Between a robot's forearm, 55 mm across, and the palm shell of its hand, a metal adapter would be left in view; this ring hides it and carries on the forearm's outline. The adapter is 50 mm across and 17.5 mm high above the forearm's end face, and the palm shell begins 18 mm above that face, also 55 mm across. Four M3 cap screws with 5.5 mm heads sit radially in the adapter, a quarter turn apart and 4.5 mm above the face, and must go in and out with the ring in place. It sees only knocks and handling, indoors, at 200 a year.

Nothing loads this ring, so weight and tooling decide. Sintered PA12 needs no mould at 200 a year and weighs about 7 g; the same ring in aluminium would weigh 18 g. It is painted.

The outside is 55 mm, to meet both neighbours. The bore is 50.4 mm, which leaves 0.2 mm a side round the adapter for adhesive and for the scatter of a sintered bore. That makes the wall 2.3 mm. A 0.4 mm chamfer at the lower mouth leads it on.

It ends at 17.8 mm, 0.2 mm short of the palm shell, so the shell can be lifted off without rubbing. Four 6.3 mm holes let the 5.5 mm screw heads through, so the hand comes off the arm with the ring still bonded on.

The model, in build123d:

```python
"""Collar."""

from build123d import *

GLUE = 0.05
SINTERED_PLAY = 0.15
COLLAR_D, COLLAR_H, COLLAR_HOLE, RADIAL_Z = 55, 18, 6.3, 4.5
ADAPTER_D = 50
SHELL_GAP = 0.2
CUT = Mode.SUBTRACT


def slab(face, axis, start, end):
    """The face, drawn in the other two axes in their order, extruded along that axis."""
    low, high = sorted((start, end))
    plane = {"x": Plane.YZ.offset(low), "y": Plane.XZ.offset(-high), "z": Plane.XY.offset(low)}[axis]
    return Solid.extrude(plane * face, plane.z_dir * (high - low))


def disc(at, d):
    return Pos(*at) * Face(Wire.make_circle(d / 2))


def bores(places, d, axis, start, end):
    return [slab(disc(at, d), axis, start, end) for at in places]


def turned(*points):
    """A profile of (radius, z) revolved about z."""
    return Solid.revolve(Plane.XZ * Face(Wire.make_polygon(points)), 360, Axis.Z)


r, bore, top = COLLAR_D / 2, ADAPTER_D / 2 + GLUE + SINTERED_PLAY, COLLAR_H - SHELL_GAP
with BuildPart() as collar:
    add(turned((bore + 0.4, 0), (r - 0.3, 0), (r, 0.3), (r, top), (bore, top), (bore, 0.4)))
    for axis in "xy":
        add(bores([(0, RADIAL_Z)], COLLAR_HOLE, axis, -r, r), mode=CUT)

result = collar.part
```
